This is the front half of a toy robot's blue left arm, with a fixed elbow and a fist. Datum: the shoulder axis where it meets the arm's inner face; "out" is away from the body. The shoulder shaft ends in a 12.6 mm square that reaches 17.8 mm out, with a 19 mm collar from 2 to 3.5 mm out. The square's top and bottom lean in 3 degrees from the plane through the shoulder axis toward front and rear. A cap with an 8 mm neck and a flange below it sits 13.1 mm out, on top of the arm at 23.4 mm up. The fist has a 12 mm square neck with a flange, 21.8 mm out and 80.5 mm down. The rear half brings 2.6 x 8 mm screws at (8.3 out, 12 up), (23.8, 26 down) and (23.8, 68 down), and a lip 0.7 mm thick and 0.8 mm high inside its edge. The shaft's clutch passes up to 120 N mm, but at the ends of the arm's travel a lug on the shaft meets a rib of the torso, and there a hand on the arm can load the square harder; the 0.5 kg toy falls 850 mm. Yearly need: 200,000.

Everything that joins this arm has a flange or a collar, so the two halves can simply close round shaft, cap and fist. I mould the half in ABS with 1.6 mm walls and the parting plane through the shoulder axis.

The square lies in two seats, one in the arm's inner wall and one in a rib 15.3 mm out. That spacing keeps the arm from rocking. The seats are 0.06 mm larger per side and their flanks lean 3 degrees, so the square drops in and then sits close. The inner wall catches behind the collar and keeps the arm on. A round notch at the top takes the cap's neck and a square one at the wrist the fist's.

Three bosses reach the parting plane, cored down to the outer wall so that no thick lump sinks the surface. A rebate 0.85 mm wide and 0.9 mm deep takes the rear half's lip and leaves out the openings. Raised discs mark elbow and forearm. Left solid, the one on the forearm's front would be some 3.5 mm thick on a 1.6 mm wall, and its face would sink. A round pocket from inside, 10 mm wide and with its floor 15.2 mm ahead of the parting plane, leaves 1.6 to 2.5 mm. The two on the elbow's inner and outer sides would be 3.4 mm thick. Each has a half-round pocket from inside, open at the parting plane, 4 mm wide and ending 2 mm under the disc's face.

The part in FreeCAD (millimetres):

```python
"""Left arm front. The origin is on the shoulder axis in the robot's centre plane, 49.7 mm inward of the arm's inner face; x runs out, z up and -y to the front."""

import math
import FreeCAD as App
import Part
from FreeCAD import Vector

LEFT, RIGHT = 1, -1  # the robot's own hands
WALL = 1.6
DRAFT = 0.8
FINE_DRAFT = 0.6
NECK_DRAFT = 3  # where the mould's halves shut on each other
LIP, LIP_HEIGHT, LIP_PLAY = 0.75, 0.8, 0.1  # the stepped seam of the shells
ARM_FACE_X = 49.7
CAP_X = 62.8
STEM_TOP = 23.4
CAP_NECK_R = 4
ARM_X = 73.5
FIST_X = 71.5
ELBOW_Z = -31
ELBOW_END = -38
WRIST_Z = -80.5
UPPER_ARM = [(-32, 63.8, 83.6, 10, 2), (-22, 62.8, 82.8, 10, 2), (-13, 60.4, 80.4, 10.3, 2), (-3, 56, 75, 10.3, 2)]
FOREARM = [(-83, 59.4, 84.6, 12, 2.2), (-77, 56, 88.8, 15.6, 2.3), (-69, 55.2, 90.4, 17, 2.3), (-54, 56.4, 89.6, 16, 2.3),
           (-43, 58.4, 88, 14.2, 2.2), (-36, 61, 86, 12, 2.2)]
ELBOW_R = 13
DISC_Z = -53
FIST_NOTCH = (6.2, 6.2)  # wider, as the fist parts across the arm's seam
PILOT_D = 2.1
BOSS_D = 5.5
ARM_SCREWS = [(58, 12), (ARM_X, -26), (ARM_X, -68)]  # x and z of each
SQUARE = 12.6
SQUARE_SEAT_X = 65
SQUARE_END = 67.5


def facing(u, v, h):
    """Sketch in x and z; h runs from the seam toward the front."""
    return Vector(u, -h, v)


def outline(points, h=0, at=facing):
    """A closed wire through corners (u, v) or (u, v, radius)."""
    corners = []
    for before, here, after in zip(points[-1:] + points[:-1], points, points[1:] + points[:1]):
        a, b, c = (at(p[0], p[1], h) for p in (before, here, after))
        if len(here) < 3 or not here[2]:
            corners.append((b, None, b))
            continue
        back, on = (a - b).normalize(), (c - b).normalize()
        half = back.getAngle(on) / 2
        run = min(here[2] / math.tan(half), 0.48 * (a - b).Length, 0.48 * (c - b).Length)
        crest = b + (back + on).normalize() * (run * (1 - math.sin(half)) / math.cos(half))
        corners.append((b + back * run, crest, b + on * run))
    edges = []
    for (start, crest, end), following in zip(corners, corners[1:] + corners[:1]):
        if crest is not None:
            edges.append(Part.Arc(start, crest, end).toShape())
        edges.append(Part.makeLine(end, following[0]))
    return Part.Wire(edges)


def inward(points):
    """The inward normal of each side of an outline."""
    sides = list(zip(points, points[1:] + points[:1]))
    way = math.copysign(1, sum(a[0] * b[1] - b[0] * a[1] for a, b in sides))
    return [Vector(a[1] - b[1], b[0] - a[0], 0).normalize() * way for a, b in sides]


def inset(points, by):
    """The outline with its sides moved in, all by one amount or each by its own."""
    by = by if isinstance(by, list) else [by] * len(points)
    normals, moved = inward(points), []
    for k, p in enumerate(points):
        m, n, d, e = normals[k - 1], normals[k], by[k - 1], by[k]
        turn = m.x * n.y - m.y * n.x
        if abs(turn) > 0.3:
            step = Vector(d * n.y - e * m.y, e * m.x - d * n.x, 0) * (1 / turn)
        else:
            step = (m + n).normalize() * ((d + e) / 2)
        convex = Vector(points[k - 1][0] - p[0], points[k - 1][1] - p[1], 0).dot(n) > 0
        radius = max(p[2] - (d + e) / 2 * (1 if convex else -1), 0.3) if len(p) > 2 and p[2] else 0
        moved.append((p[0] + step.x, p[1] + step.y, radius))
    return moved


def oblong(u0, u1, v0, v1):
    return [(u0, v0), (u1, v0), (u1, v1), (u0, v1)]


def eased(rows, count):
    """Rows of numbers at even steps, on curves that pass through the given rows and never overshoot."""
    steps = [math.hypot(b[0] - a[0], max(abs(v - u) for u, v in zip(a[1:], b[1:]))) for a, b in zip(rows, rows[1:])]
    rates = [[(v - u) / h for u, v in zip(a, b)] for a, b, h in zip(rows, rows[1:], steps)]
    slopes = [rates[0], *([2 * p * q / (p + q) if p * q > 0 else 0 for p, q in zip(a, b)] for a, b in zip(rates, rates[1:])), rates[-1]]
    out = []
    for i in range(count):
        s, k = i * sum(steps) / (count - 1), 0
        while k < len(steps) - 1 and s > steps[k]:
            s, k = s - steps[k], k + 1
        t, h = s / steps[k], steps[k]
        out.append([(1 + 2 * t) * (1 - t) ** 2 * a + t * (1 - t) ** 2 * h * p + t * t * (3 - 2 * t) * b + t * t * (t - 1) * h * q
                    for a, b, p, q in zip(rows[k], rows[k + 1], slopes[k], slopes[k + 1])])
    return out


def pad(points, h0, h1, draft=DRAFT, true_at=None):
    """A drafted extrusion that narrows from h0 to h1, and has the outline's size at true_at (h0, if left out)."""
    slope, true_at = math.tan(math.radians(draft)) * math.copysign(1, h1 - h0), h0 if true_at is None else true_at
    if not draft:
        return Part.Face(outline(points, h0)).extrude(facing(0, 0, h1) - facing(0, 0, h0))
    return Part.makeLoft([outline(inset(points, slope * (h - true_at)), h) for h in (h0, h1)], True, True)


def peg(u, v, d, h0, h1, draft=FINE_DRAFT):
    """A round pin or hole of diameter d at h1, drafted wider toward h0."""
    start, end = facing(u, v, h0), facing(u, v, h1)
    flare = abs(h1 - h0) * math.tan(math.radians(draft))
    return Part.makeCone(d / 2 + flare, d / 2, abs(h1 - h0), start, end - start)


def turned(profile, origin=(0, 0, 0), axis=(0, 0, 1), seam=(0, 1, 0), wall=0):
    """A revolve of corners (r, h) or (r, h, radius). With wall: the room inside a profile that starts and ends on the axis."""
    if wall:
        profile = inset(profile, [wall] * (len(profile) - 1) + [0])
        profile = [(0, profile[0][1]), *profile[1:-1], (0, profile[-1][1])]
    origin, axis, seam = Vector(*origin), Vector(*axis), Vector(*seam)
    face = Part.Face(outline(profile, 0, lambda r, h, _: origin + seam * r + axis * h))
    return face.revolve(origin, axis, 360)


def column(rows, wall=0, count=14):
    """A flowing half body through rows (z, x0, x1, depth, fullness), or the room inside it."""
    rows = eased([(*r[:3], r[3] + 1, r[4]) for r in rows], count)
    wires = []
    for k, (z, x0, x1, depth, power) in enumerate(rows):
        a, b = rows[max(k - 1, 0)], rows[min(k + 1, count - 1)]
        steep = [math.hypot(1, (b[i] - a[i]) / (b[0] - a[0])) for i in (1, 2, 3)]
        x0, x1, depth = x0 + wall * steep[0], x1 - wall * steep[1], depth - wall * steep[2]
        half, lean, points = (x1 - x0) / 2, 0.02 * depth, []
        for step in range(13):
            c, s = math.cos(step * math.pi / 12), abs(math.sin(step * math.pi / 12))
            r = (abs(c) ** power + s ** power) ** (-1 / power)
            points.append(Vector(x0 + half + (half - lean * r * s) * r * c, 1 - depth * r * s, z))
        curve = Part.BSplineCurve()
        curve.interpolate(Points=points, Parameters=[float(step) for step in range(13)])
        wires.append(Part.Wire([curve.toShape(), Part.makeLine(points[-1], points[0])]))
    return Part.makeLoft(wires, True, False, False, 8)


def halved(bodies, past=0):
    """The bodies as one, cut off at the seam or a little past it."""
    keep = pad(oblong(-300, 300, -300, 300), -past, 200, 0)
    first, *rest = [solid for body in bodies for solid in body.common(keep).Solids]
    for body in rest:
        first = first.fuse(body)
    return first


def between(z0, z1, wall=0):
    """All that lies between two heights, with draft on both faces."""
    return pad(oblong(-200, 200, z0 + wall, z1 - wall), -3, 80, DRAFT, 0)


def button(x, z, rim, face, x0, x1, wall=0):
    """A round cap with a raised middle that stands sideways on the seam; x0 lies inside the body and x1 is its tip."""
    tall = abs(x1 - x0)
    profile = [(0, 0), (rim + 0.5, 0), (rim, tall - 2.6, 0.8), (face + 0.3, tall - 1.1), (face, tall - 0.1, 0.4), (0, tall)]
    if wall:
        profile = [(0, 0.5), (rim - wall + 0.4, 0.7), (rim - wall, tall - 2.7 - wall), (0, tall - 1 - wall)]
    return turned(profile, (x + x0, 0, z), (math.copysign(1, x1 - x0), 0, 0))


def upper_arm_bodies(wall=0):
    """Shoulder, cap stem, upper arm and elbow."""
    r = ELBOW_R
    shoulder = [(0, ARM_FACE_X - 0.15), (20, ARM_FACE_X + 0.75, 1.8), (20.8, 58.5, 14), (15.6, 65.2), (15.8, 71, 9), (9.5, 78.2, 9), (0, 78.8)]
    stem = [(0, 8), (7.4, 8), (7, STEM_TOP - 0.1), (0, STEM_TOP)]
    elbow = [(0, ELBOW_Z + 12), (8, ELBOW_Z + 11.6), (r, ELBOW_Z + 4, 7), (r - 0.4, ELBOW_Z - 3.5, 7), (r - 2.6, ELBOW_END + 0.4), (0, ELBOW_END)]
    bodies = [turned(shoulder, axis=(1, 0, 0), wall=wall), turned(stem, (CAP_X, 0, 0), wall=wall),
              column(UPPER_ARM, wall, 8), turned(elbow, (ARM_X, 0, 0), wall=wall)]
    if not wall:
        bodies.append(pad([(CAP_X - 10.5, STEM_TOP - 0.4), (CAP_X + 11.5, STEM_TOP - 0.4), (CAP_X + 5.5, 14.5), (CAP_X - 7.5, 14.5)], -1, 1.1, 0))
        bodies.append(turned([(0, 3), (3.9, 3), (3.5, 11.4, 0.6), (2.6, 11.6), (2.4, 12.4), (0, 12.5)], (CAP_X - 1, 0, 19.2), (0, -1, 0), (0, 0, -1)))
        bodies += [button(ARM_X, ELBOW_Z, 4.6, 2.8, 9 * hand, (r + 1.6) * hand) for hand in (LEFT, RIGHT)]
        bodies.append(pad(oblong(CAP_X - 5.4, CAP_X + 3.4, 12, STEM_TOP - 0.25), 3, 8.6, 2))  # strap behind the stem's stud
        bodies.append(turned([(0, -18), (3.9, -18), (3.6, -21.7, 0.8), (0, -21.9)], (55.6, 0, 0)))  # stud under the shoulder
    else:
        bodies.append(peg(CAP_X - 1, 19.2, 4, 3, 10.4, 1))
    return bodies


def left_arm_skin(wall=0):
    bodies = upper_arm_bodies(wall) + [column(FOREARM, wall, 12).common(between(WRIST_Z, ELBOW_END - 0.8, wall))]
    neck = Part.makeCylinder(9.8 - wall, 8.5, Vector(ARM_X, 0, ELBOW_END - 5))
    bodies.append(neck.rotated(Vector(ARM_X, 0, 0), Vector(0, 0, 1), 90))
    bodies += [button(ARM_X - 0.5, DISC_Z, 6.2, 3.4, 10 * hand, 19.6 * hand, wall) for hand in (LEFT, RIGHT)]
    return halved(bodies, wall / 4)


def pilot(u, v, mouth, floor):
    """The drafted hole in which a screw cuts its thread."""
    return peg(u, v, PILOT_D + 0.08 - 2 * abs(floor - mouth) * math.tan(math.radians(FINE_DRAFT)), mouth - math.copysign(0.5, floor - mouth), floor)


def bosses(places, meet):
    """Screw bosses, cored down to the wall that they stand on."""
    return [peg(x, z, BOSS_D, 50, meet).cut(pilot(x, z, meet, 51)) for x, z in places]


def neck_hole(size, z0, z1, grow, u=0):
    """The notch that takes a neck."""
    return pad(oblong(u - size[0] - grow, u + size[0] + grow, z0, z1), -1, size[1] + grow, NECK_DRAFT, 0)


def square(x0, x1, grow):
    """The notch that takes half of the square end of a shoulder shaft; its flanks lean in 3 degrees from the arm's seam."""
    half = SQUARE / 2 + grow
    return pad(oblong(x0, x1, -half, half), -1, half, NECK_DRAFT, 0)


def grown(rim, by):
    """The face inside a wire that has been moved outward, without the slivers that its blunt corners leave."""
    runs = [edge for edge in rim.makeOffset2D(by).Edges if edge.Length > 0.08]
    # counter-clockwise as seen from the front, as each run reaches over the sliver after it
    middles = [edge.CenterOfMass for edge in runs]
    if sum(p.x * q.z - q.x * p.z for p, q in zip(middles, middles[1:] + middles[:1])) < 0:
        runs.reverse()
    paths = [edge.discretize(Number=9) for edge in runs]
    ends = [(path[0], path[-1]) for path in paths]
    for path, following in zip(paths, ends[1:] + ends[:1]):
        # each path runs toward the next one
        first, last = (min((p - q).Length for q in following) for p in (path[0], path[-1]))
        if first < last:
            path.reverse()
    edges = []
    for edge, path, following in zip(runs, paths, paths[1:] + paths[:1]):
        if isinstance(edge.Curve, (Part.Line, Part.LineSegment)):
            edges.append(Part.makeLine(path[0], following[0]))
        else:
            curve = Part.BSplineCurve()
            curve.interpolate([*path[:-1], following[0]])
            edges.append(curve.toShape())
    return Part.Face(Part.Wire(edges))


def seam_step(room, gaps):
    """The rebate that widens a front shell's room for the back shell's lip; it leaves out the gaps (x0, x1, z0, z1)."""
    section = room.common(Part.Face(outline(oblong(-300, 300, -300, 300))))
    rim = max(section.Faces, key=lambda face: face.Area).OuterWire
    step = grown(rim, LIP + LIP_PLAY)
    for gap in gaps:
        step = step.cut(Part.Face(outline(inset(oblong(*gap), 3 * LIP_PLAY))))
    return [face.translated(Vector(0, 0.2, 0)).extrude(Vector(0, -0.2 - LIP_HEIGHT - LIP_PLAY, 0)) for face in step.Faces]


ARM_GAPS = [(45, 56, -11, 11), (56, 72, 17.5, 30)]


def cap_seat():
    r = CAP_NECK_R + 0.1
    return turned([(0, STEM_TOP - 3), (r, STEM_TOP - 3), (r, STEM_TOP + 2), (0, STEM_TOP + 2)], (CAP_X, 0, 0))


def arm_half(details):
    """The front half of the arm, with seats for shoulder shaft, cap and hand."""
    inside = left_arm_skin(WALL)
    step = seam_step(inside, [*ARM_GAPS, (50, 95, WRIST_Z - 5, WRIST_Z + 4.5)])
    room = inside.fuse(step)
    room = room.cut([pad(oblong(SQUARE_SEAT_X, SQUARE_SEAT_X + 1.4, -10.5, 10.5), 30, -1, FINE_DRAFT, 0), *bosses(ARM_SCREWS, 0)])
    arm = left_arm_skin().fuse(details).cut(room)
    return arm.cut([square(45, SQUARE_END + 1, 0.06), neck_hole(FIST_NOTCH, WRIST_Z - 3, WRIST_Z + 3, 0.15, FIST_X), cap_seat()])


disc = [(0, 11), (6.9, 11), (6.4, 17.2, 0.5), (4.3, 17.4), (3.8, 16.8), (3, 16.8), (2.4, 17.6), (0, 17.7)]
details = [turned(disc, (ARM_X - 0.5, 0, DISC_Z), (0, -1, 0), (0, 0, 1)), pad(oblong(ARM_X - 2, ARM_X + 2, ELBOW_END - 3.5, ELBOW_END + 1.5), 5, 12.4, 2)]

# Pockets from inside, so that the discs don't sink: a round one behind the forearm's, and half-round ones behind the elbow's, open at the seam
tip = ELBOW_R + 1.6  # face of the elbow's discs, from the elbow's middle
pockets = [peg(ARM_X - 0.5, DISC_Z, 10, 10, 15.2),
           *(turned([(0, 9), (2, 9), (2, tip - 2.1), (0, tip - 2)], (ARM_X, 0, ELBOW_Z), (hand, 0, 0)) for hand in (LEFT, RIGHT))]

result = arm_half(details).cut(pockets).removeSplitter()
Part.show(result)
```
